Behind a vehicle's charging strip, 15 A has to get from the copper strip to a cable's ring lug, through an insulating plate. Design the piece between them; 600 are needed a year.

Datum is the strip's back face. The plate under it is 3 mm thick there, with an 8.2 mm hole. Beyond the plate is a painted steel wall, 2 mm thick, with a 22 mm opening round the same centre; keep at least 2 mm away from its edge. An M4 screw runs from the strip through everything to a nut behind the lug. The lug's ring is 10 mm across.

The electrical joint must stay tight for years, even if the plate shrinks or softens. The strip must still be drawn firmly into the plate. A wave washer with an 8.4 mm bore, 0.5 mm thick, is available for that.

If the screw clamped the plate, the joint would loosen as the plastic gave way. So strip, sleeve and lug are clamped metal to metal, and the plate stays out of the screw's grip.

The sleeve is turned from copper bar. Its 8 mm barrel is 3.7 mm long, passes through the 3 mm plate and stands 0.7 mm proud behind it. In that gap sits the wave washer. It pushes between plate and flange, and so pulls the strip into its seat with a spring's force.

The flange is 16 mm across and 2 mm thick. It backs the washer, gives the lug's ring a full seat, and stays 3 mm from the steel opening.

With a 4.5 mm bore for the screw, the barrel has 34 mm² of copper, so 15 A is 0.44 A/mm².

CAD program (build123d, mm):

```python
"""Contact sleeve. Strip, sleeve and lug are clamped metal to metal. The flange stands clear of the insulator, and a wave washer under it holds the strip in"""

from build123d import *

CLEAR = {3: 3.4, 4: 4.5, 5: 5.5, 6: 6.6, 8: 9}  # clearance holes to ISO 273
CHARGE_T = 6
STRIP_POCKET = 3
SLEEVE_D = 8
SLEEVE_PROUD = 0.7
SLEEVE_FLANGE_D = 16
SLEEVE_FLANGE_T = 2


def turned(points):
    """The half section through points (radius, z), to be revolved about z."""
    with BuildSketch(Plane.XZ) as section:
        with BuildLine():
            Polyline(*points, close=True)
        make_face()
    return section.sketch


def top_hat(d, length, flange_d, flange_t, edge):
    """The outside of a flanged bush, from its small end to the flange's back at z = 0."""
    r, flange, top = d / 2, flange_d / 2, flange_t + length
    return [(r - edge, top), (r, top - edge), (r, flange_t), (flange - edge, flange_t), (flange, flange_t - edge), (flange, edge), (flange - edge, 0)]


SLEEVE_L = CHARGE_T - STRIP_POCKET + SLEEVE_PROUD
CONTACT_SLEEVE = top_hat(SLEEVE_D, SLEEVE_L, SLEEVE_FLANGE_D, SLEEVE_FLANGE_T, 0.3)

with BuildPart() as sleeve:
    revolve(turned([(0, SLEEVE_FLANGE_T + SLEEVE_L), *CONTACT_SLEEVE, (0, 0)]), Axis.Z)
    Hole(CLEAR[4] / 2)

result = sleeve.part
```
